- Holds an emergency stop button in the end of a carbon fibre tube at the back of a rover; people slap it in a hurry.
- Tube: 22 mm outside, 20 mm inside.
- Button: M16 x 1 thread, 12 mm long; behind it a body of 14.5 mm reaches 28 mm in from the mounting face. In front, a collar of 22 mm rests on the mounting face.
- Load: about 100 N straight on the button, and a 50 N knock from the side.
- Its lead runs back through the tube. Dry, dusty surroundings.
- One is needed each year.

The button's 16 mm thread would find nothing to grip in the tube's 20 mm bore, so the button gets a metal seat: a turned 6061 bush, tapped M16 x 1 right through. The button's body follows its thread through the same hole.

A spigot of 19.9 mm goes 14 mm into the tube and is bonded there. Its wall over the thread is 1.95 mm. In front, a rim 4 mm long and 22 mm across sits on the tube's end, so a slap of 100 N goes straight into the tube and doesn't shear the glue. The rim is flush with the tube.

Outside, thread and face are cut in one chucking before parting off, so the button sits square.

CAD program (build123d, mm):

```python
"""Stalk nose."""

from build123d import *

LEAD_IN = 0.4
STOP_THREAD = 16
STALK_D = 22
STALK_NOSE_L = 18
STALK_LAP = 14


def outline(points, radius=0, plane=Plane.XY):
    """A polygon with rounded corners; a corner (x, y, r) has a radius of its own."""
    if sum(a[0] * b[1] - a[1] * b[0] for a, b in zip(points, points[1:] + points[:1])) < 0:
        points = points[::-1]
    with BuildSketch(plane) as sketch:
        Polygon(*[p[:2] for p in points], align=None)
        for x, y, r in ((*p, radius)[:3] for p in points):
            if r:
                fillet(sketch.vertices().sort_by_distance((x, y))[0], r)
    return sketch.sketch


def stepped(start, steps, way):
    """One side of a turned profile from (diameter, end) steps; each outside corner that has room is broken."""
    points = []
    for d, end in steps:
        points += [(d / 2, start), (d / 2, end)]
        start = end
    broken = []
    for k, (r, z) in enumerate(points):
        beyond = points[k + (1 if k % 2 else -1)][0] if 0 < k < len(points) - 1 else r - way
        if r and (r - beyond) * way > 1.5 * LEAD_IN:
            corner = [(r - way * LEAD_IN, z), (r, z + (-LEAD_IN if k % 2 else LEAD_IN))]
            broken += corner[::-1] if k % 2 else corner
        else:
            broken.append((r, z))
    return broken


def turn(start, outside, inside=()):
    """A turned body along z. outside and inside are (diameter, end) steps from start; a diameter of 0 is solid."""
    section = stepped(start, outside, 1) + stepped(start, inside or [(0, outside[-1][1])], -1)[::-1]
    revolve(outline(section, plane=Plane.XZ), Axis.Z)


with BuildPart() as nose:
    turn(-STALK_NOSE_L, [(STALK_D - 2.1, STALK_LAP - STALK_NOSE_L), (STALK_D, 0)], [(STOP_THREAD, 0)])

result = nose.part
```
